Design the piece that joins a brake's friction lining to its air cylinder. The brake parks a swivel of a hand-guided arm by pushing the lining into a groove round a drum.

1. The cylinder's rod ends in an M12 thread, 13 mm long, in front of a 25 mm shoulder. The rod is free to turn.
2. The lining has a flat back, 48 mm long round the drum and 18 mm high, centred on the rod. It is bonded on.
3. With the brake set, the lining's back is 12 mm from the drum's rim.
4. Thrust is up to 1,155 N. The drum drags the lining along its length with up to 1,580 N, either way, and the bond must not carry this alone.
5. Indoors, dusty.
6. 240 a year.

Thrust is easy here, since the rod's shoulder pushes straight through the piece. The drag decides the shape.

Two horns, 6 mm high, stand at the ends of the lining, 48.4 mm apart. That leaves 0.4 mm of play at the lining's ends, which must be filled with adhesive when the lining is bonded on. Left empty, it would let the bond behind the lining carry the whole drag until it gives. With the gaps filled, the horns share the 1,580 N in either direction, and take all of it if that bond gives. Each is 5.8 mm thick and 25 mm wide. With the force at half height it bends to 1,580 x 3 / 140 = 34 MPa. The horns stay more than 6 mm clear of the drum's rim.

Between lining and rod the body is 14 mm thick. The 13 mm thread then stops 1 mm short of the lining and can't push it off.

The outline is 60 x 20 mm with 8 mm chamfers at the back. It is laser-cut from 25 mm S355 plate, so the horns cost no milling. Only the M12 hole is added, from the edge. Zinc plating protects it.

The part in build123d (millimetres):

```python
"""Brake shoe. The lining lies on x = 0, between two horns that take its drag."""

from build123d import *

LINING_L = 48
LINING_PLAY = 0.4
SHOE_W = 60
SHOE_H = 25
SHOE_THREAD, SHOE_HORN = 14, 6


def cross_rod(d, start, way, length):
    return Solid.make_cylinder(d / 2, length, Plane(start, z_dir=way))


with BuildPart() as shoe:
    with BuildSketch() as outline:
        with Locations(((SHOE_THREAD - SHOE_HORN) / 2, 0)):
            Rectangle(SHOE_THREAD + SHOE_HORN, SHOE_W)
        chamfer(outline.vertices().group_by(Axis.X)[-1], 8)
        Rectangle(SHOE_HORN, LINING_L + LINING_PLAY, align=(Align.MAX, Align.CENTER), mode=Mode.SUBTRACT)
    extrude(amount=SHOE_H / 2, both=True)
    add(cross_rod(12, (0, 0, 0), (1, 0, 0), SHOE_THREAD), mode=Mode.SUBTRACT)  # M12

result = shoe.part
```
